- On top of a robot's column, a motor lies over a flat head plate. This guard closes the gap under it, so that nobody reaches or snags the leads behind.
- Datum: the column's axis and the plate's top; x runs along the motor, y across, and the open side is at negative y.
- Plate edges: x = 149 and y = -149. The motor's underside is 73 mm up, from x = 4 to 244. A gearbox ends at x = -89.
- The leads also need cover beyond the plate's edge, to about x = 200.
- A lug 56 mm long and 19 thick stands on the plate, centred at x = 59, y = -100.
- An M16 hole in the plate at x = -72, y = -70 takes one of the two eye bolts that hoist the robot. The bolt's collar is 35 mm across and must bear flat on the plate.
- No load but a hand's push. Dust, vibration.
- 60 a year.

A hand's push is all it must stand, so this is an angle of 1.9 mm DC01 sheet, laser cut, bent once and painted.

The upright wall stands at y = -146, just inside the plate's edge, and is 66 mm high, which leaves 7 mm under the motor. It starts at x = -70, clear of the gearbox. The 76 mm wide floor has two 5.5 mm holes for M5 screws into the plate.

Past x = 146 there is nothing to stand on. The floor ends and the wall runs on alone for 60 mm, to x = 206. This tongue narrows from 54 to 6 mm, keeping its top edge level.

The lug stands where the floor wants to be. A notch 60 mm long, open toward the leads, leaves 2 mm at each end of it, so the guard slides in from the side with the lug already fitted.

A full corner at x = -70, y = -70 would reach 6 mm over the eye bolt's hole, and the bolt couldn't be screwed in and seated with the guard on. So a corner 20 mm along x and 22 mm along y is cut out of the floor, back to x = -50 and y = -92, which clears the collar by 4.5 mm.

The part in build123d (millimetres):

```python
"""Lead guard."""

from build123d import *

X = Vector(1, 0, 0)
Z = Vector(0, 0, 1)
SIDES = (-1, 1)
CUT = Mode.SUBTRACT
T2 = 1.9
T10 = 9.53
T20 = 19.05
CLEAR = {3: 3.4, 4: 4.5, 5: 5.5, 6: 6.6, 8: 9, 10: 11, 12: 13.5, 16: 16.5}
SHAFT_X = -161
WORM_Y = -173.5
WORM_W = 103
TORQUE_EYE = (220, -42)
TORQUE_BUSH_L = 25
TORQUE_LUG_L = 56
TORQUE_X, TORQUE_Y = SHAFT_X + TORQUE_EYE[0], WORM_Y + WORM_W / 2 + T10 + TORQUE_BUSH_L / 2
GUARD_X, GUARD_Y, GUARD_H, GUARD_OVER, GUARD_SCREWS = (-70, 146), (-146, -70), 66, 60, [(-30, -84), (101, -84)]
GUARD_CORNER = (-50, -92)  # the floor's corner is cut back to here, clear of the eye bolt's collar


def at(point, way=Z, x=None):
    """A place whose z axis points along way."""
    return Plane(origin=point, z_dir=way, x_dir=x).location


def on_z(z, points):
    return [(x, y, z) for x, y in points]


def block(x, y, z, mode=Mode.ADD):
    with Locations((sum(x) / 2, sum(y) / 2, sum(z) / 2)):
        Box(abs(x[1] - x[0]), abs(y[1] - y[0]), abs(z[1] - z[0]), mode=mode)


def barrel(d, points, way, length, mode=Mode.ADD):
    with Locations(*[at(p, way) for p in points]):
        Cylinder(d / 2, length, align=(Align.CENTER, Align.CENTER, Align.MIN), mode=mode)


def outline(*points, mode=Mode.ADD):
    area = sum(a[0] * b[1] - b[0] * a[1] for a, b in zip(points, points[1:] + points[:1]))
    Polygon(*(points if area > 0 else points[::-1]), align=None, mode=mode)


def folded(points, t, r):
    """The section of a folded sheet: one face runs through the points, the metal lies to its left."""
    line = [Vector(p) for p in points]
    ways = [(b - a).normalized() for a, b in zip(line, line[1:])]
    lefts = [Z.cross(w) for w in ways]
    other = [p + (a + b) * (t / (1 + a.dot(b))) for p, a, b in zip(line, lefts[:1] + lefts, lefts + lefts[-1:])]
    with BuildSketch() as section:
        outline(*[(p.X, p.Y) for p in line + other[::-1]])
        for k in range(1, len(line) - 1):
            inner, outer = (other[k], line[k]) if ways[k - 1].cross(ways[k]).Z > 0 else (line[k], other[k])
            fillet(section.vertices().sort_by_distance(inner)[0], r)
            fillet(section.vertices().sort_by_distance(outer)[0], r + t)
    return section.sketch


(x0, x1), (y0, y1), top = GUARD_X, GUARD_Y, GUARD_H
with BuildPart() as guard:
    extrude(Plane.YZ.offset(x0) * folded([(y0, top), (y0, 0), (y1, 0)], T2, 2), amount=x1 + GUARD_OVER - x0, dir=X)
    with BuildSketch(Plane.XZ):
        outline((x1, 0), (x1, 12), (x1 + GUARD_OVER, top - 6), (x1 + GUARD_OVER, 0))
    extrude(amount=-y0, mode=CUT)
    barrel(CLEAR[5], on_z(0, GUARD_SCREWS), Z, T2, CUT)
    block([TORQUE_X + side * (TORQUE_LUG_L / 2 + 2) for side in SIDES], (TORQUE_Y - T20, y1), (0, T2), CUT)
    block((x0, GUARD_CORNER[0]), (GUARD_CORNER[1], y1), (0, T2), CUT)

result = guard.part
```
